Before and after a laser's cutting opening, a 175 mm label web must slide over a smooth support that keeps it level. Each machine has two, so the shop makes 80 a year.

From the beam axis on the web (x along it, y across, z up), the web's underside is at z = -0.2 and its middle at y = 0. A 10 mm plate with its inner face at y = 105 is the only thing to fix to, since the front end must stay free. The support must fit between the cutting plate's edge at x = 72 and a bridge's lip at x = 102, or the same distances on the other side. Edge-guide collars, 10 mm wide and centred at y = ±93, will be bored to slide on it. A hand may lean on the front end with 50 N; adhesive dust collects here.

A round bar held at one end lets the collars slide on and gives them a track. It is 16 mm bright stainless bar, smooth as delivered and easy to wipe. With the web running level it hardly wraps the bar, so a turning roller with bearings would gain little.

The bar is 220 mm long, from the plate to y = -115, which leaves 17 mm beyond the front collar. A 1 mm lead-in on the front end guides the collars on.

Turning is limited to facing both ends, the lead-in and one blind M8 thread in the rear. The square rear face bears on the plate and sets the bar upright to it.

A hand's 50 N at the front gives 11 N·m at the plate. In the drilled section that is 29 MPa, and the front end dips by 0.3 mm.

The part in FreeCAD (millimetres):

```python
"""Guide bar, drawn about its own axis: z here is the brief's y. In place, the axis lies at the brief's x = 86 or -86 and z = -8.2."""

import FreeCAD as App
import Part
from FreeCAD import Vector

PITCH = {3: 0.5, 4: 0.7, 5: 0.8, 6: 1, 8: 1.25, 10: 1.5, 12: 1.75}
TAP_DRILL = {3: 2.5, 4: 3.3, 5: 4.2, 6: 5, 8: 6.8, 10: 8.5, 12: 10.2}
PLATE_Y = 105
PLATE_T = 10
PLATE_BACK = PLATE_Y + PLATE_T
GUIDE_D = 16
GUIDE_SCREW_D = 8
GUIDE_SCREW_LENGTH = 25


def drilled(shape, z, diameter, depth):
    return shape.cut(Part.makeCylinder(diameter / 2, depth, Vector(0, 0, z - depth)))


def blind_thread(shape, z, d, reach):
    """Tapped past a screw's tip at reach, and drilled deeper."""
    shape = drilled(shape, z, d, reach + round(2 * PITCH[d]))
    return drilled(shape, z, TAP_DRILL[d], reach + round(2 * PITCH[d]) + round(3 * PITCH[d]))


tip = Part.makeCone(GUIDE_D / 2 - 1, GUIDE_D / 2, 1, Vector(0, 0, -PLATE_BACK))
bar = Part.makeCylinder(GUIDE_D / 2, PLATE_Y + PLATE_BACK - 1, Vector(0, 0, 1 - PLATE_BACK))
part = bar.fuse(tip).removeSplitter()
part = blind_thread(part, PLATE_Y, GUIDE_SCREW_D, GUIDE_SCREW_LENGTH - PLATE_T)

result = part
Part.show(result)
```
